This shaft passes 0.8 N m, with peaks of 2 N m, at 900 rpm from a belt pulley to a scrubbing brush that runs in water and detergent. Along its axis, with z = 0 on the mounting plate's wet face and positive outward, it carries a coupling of 12.05 mm bore from z = −24 to −2 with a 3 mm cross pin at −12, runs in a 12 mm lip seal at 0.5 to 3.5, and sits in two bearings of 10 mm bore from 7 to 17. The pulley, also of 10 mm bore, follows from 17 to 28 with an M4 set screw at 23, and a guard closes the space at 29.5; yearly need 1,500.

Strength isn't the issue: 2 N m twists the 10 mm end at about 10 MPa. Rust under the seal's lip is, so the shaft is stainless 303, which also turns well.

It is 51 mm long, with 12 mm diameter on the wet side and 9.98 mm beyond z = 7. The 0.02 mm under the bearings' bore is for retaining compound. The step at z = 7 is 10.6 mm across. That is 0.3 mm a side above the bearing's bore, no more than the rounding at the corner of its inner ring, so the step is no seat for the ring. The compound alone holds the shaft, and until it has cured a gauge must keep the shaft's outer end 12 mm beyond the second bearing. From the step a cone of 16° grows to 12 mm. The shaft is pushed in from the wet side through the fitted seal, and the cone opens the lip without cutting it.

After turning, a flat is milled from z = 19 to 27 for the pulley's screw, and a 3 mm cross hole is drilled for the coupling's pin.

The part in build123d (millimetres):

```python
"""Drive shaft."""

import math
from build123d import *

CUT = Mode.SUBTRACT
BOND = 0.02


def tan(degrees):
    return math.tan(math.radians(degrees))


def flank(y):
    """Sketch plane with x and z; it faces -Y."""
    return Plane((0, y, 0), (1, 0, 0), (0, -1, 0))


def corners(points):
    """Each corner of an outline (x, y, radius), anticlockwise: its point, its radius, the ways in and out."""
    points = [(*p, 0)[:3] for p in points]
    if sum(a[0] * b[1] - b[0] * a[1] for a, b in zip(points, points[1:] + points[:1])) < 0:
        points.reverse()
    spots = [Vector(*p[:2]) for p in points]
    return [(p, points[k][2], (p - spots[k - 1]).normalized(), (spots[(k + 1) % len(spots)] - p).normalized()) for k, p in enumerate(spots)]


def outline(points, plane=Plane.XY):
    """A face of straight lines with rounded corners."""
    turns, edges = [], []
    for p, r, a, b in corners(points):
        half = math.radians(a.get_angle(b)) / 2
        reach = r * math.tan(half)
        turns.append((p - a * reach, p + (b - a).normalized() * (r / math.cos(half) - r) if r else None, p + b * reach))
    for (start, middle, end), following in zip(turns, turns[1:] + turns[:1]):
        if middle is not None:
            edges.append(Edge.make_three_point_arc(start, middle, end))
        if (following[0] - end).length > 1e-6:
            edges.append(Edge.make_line(end, following[0]))
    return plane * Face(Wire(edges))


def rod(d, at, along, length, draft=0):
    """A pin, boss or hole from a point along a direction."""
    plane = Plane(Vector(at), z_dir=Vector(along))
    return Solid.make_cone(d / 2, d / 2 - length * tan(draft), length, plane) if draft else Solid.make_cylinder(d / 2, length, plane)


def block(x0, x1, y0, y1, z0, z1):
    return Solid.make_box(abs(x1 - x0), abs(y1 - y0), abs(z1 - z0), Plane((min(x0, x1), min(y0, y1), min(z0, z1))))


def turned(profile):
    """Half section (radius, z) of a round piece."""
    return outline(profile, flank(0))


HOUSING_SHOULDER = 7
SHAFT_ENDS = (-22, 29)
SHAFT_FLAT = (19, 27, 4.3)
DOG_PIN = -12
SHAFT = [(0, SHAFT_ENDS[0]), (5.5, SHAFT_ENDS[0]), (6, SHAFT_ENDS[0] + 0.5), (6, HOUSING_SHOULDER - 2.4), (5.3, HOUSING_SHOULDER), (5 - BOND / 2, HOUSING_SHOULDER), (5 - BOND / 2, SHAFT_ENDS[1] - 0.5), (4.5, SHAFT_ENDS[1]), (0, SHAFT_ENDS[1])]

with BuildPart() as part:
    revolve(turned(SHAFT), Axis.Z)
    add([block(SHAFT_FLAT[2], 6, -6, 6, *SHAFT_FLAT[:2]), rod(3, (-6, 0, DOG_PIN), (1, 0, 0), 12)], mode=CUT)

result = part.part
```
